A machine for 300 mm wafers stands on a welded base frame. Short legs join its lower tubes to the upper ones, which carry a heavy steel bed.

- Upper and lower tubes are 100 × 100 × 8 mm, of S235. From the lower tube's top face to the upper tube's underside is 230 mm.
- Six legs stand between two tubes that run the same way. Three stand where the lower tube crosses the upper one at a right angle. One design must serve both.
- The machine weighs at most 4.2 t. On an uneven floor one leg may carry far more than its share.
- The frame is welded, then heated as a whole for stress relief.
- Nine legs a machine and 20 machines a year make 180.

The leg only has to fill a 230 mm gap and pass load straight down, so it is a piece of square tube, sawn to length. At 180 a year that needs no tooling.

I use the neighbours' own 100 × 100 × 8 mm tube in S235, which welds readily and comes from the same bars. With equal widths, two of the leg's walls always stand in line with the upright sides of the tube they meet. Since the section is square, this also holds where the tubes cross. A narrower leg would stand on the middle of an 8 mm wall and bend it.

Strength is ample. Even the whole machine on one leg gives 41,000 N / 2,800 mm² = 15 MPa.

The end welds shut the tube. A 5 mm hole through one wall, 100 mm above the foot, lets the air out as it expands during welding and stress relief, and is well away from both welds.

The part in build123d (millimetres):

```python
"""Base leg."""

from build123d import *

BASE_TUBE = (100, 100, 8)
BASE = BASE_TUBE[0]
TUBE_CORNER, WELD_VENT = 1.5, 5  # outside radius in walls; the hole in each tube that welds close
SILL_Z = 150
GIRDER_Z = 480
CUT = Mode.SUBTRACT


def span(size):
    """A size lies evenly about the origin; a pair gives the two ends."""
    return tuple(sorted(size)) if isinstance(size, tuple) else (-size / 2, size / 2)


def pull(sketch, along, axis, mode):
    """Extrudes a sketch along an axis; the sketch's x and y are the other two axes, in their order."""
    low, high = span(along)
    plane = {"X": Plane.YZ.offset(low), "Y": Plane.XZ.offset(-high), "Z": Plane.XY.offset(low)}[axis]
    extrude(plane * sketch, amount=high - low, dir=plane.z_dir, mode=mode)


def rod(d, along, at=((0, 0),), axis="Z", mode=Mode.ADD):
    with BuildSketch(mode=Mode.PRIVATE) as section:
        with Locations(*at):
            Circle(d / 2)
    pull(section.sketch, along, axis, mode)


def bore(d, along, at=((0, 0),), axis="Z"):
    rod(d, along, at, axis, CUT)


def slab(u, v, along, radius, axis="Z", mode=Mode.ADD, at=((0, 0),)):
    """A rectangle with round corners, extruded."""
    (u0, u1), (v0, v1) = span(u), span(v)
    with BuildSketch(mode=Mode.PRIVATE) as section:
        with Locations(*[(a + (u0 + u1) / 2, b + (v0 + v1) / 2) for a, b in at]):
            RectangleRounded(u1 - u0, v1 - v0, radius)
    pull(section.sketch, along, axis, mode)


def box_tube(section, along, axis="Z"):
    width, high, wall = section
    slab(width, high, along, TUBE_CORNER * wall, axis)
    slab(width - 2 * wall, high - 2 * wall, along, (TUBE_CORNER - 1) * wall, axis, CUT)


with BuildPart() as piece:
    box_tube(BASE_TUBE, (0, GIRDER_Z - SILL_Z - BASE))
    bore(WELD_VENT, (0, BASE), [(0, BASE)], "X")

result = piece.part
```
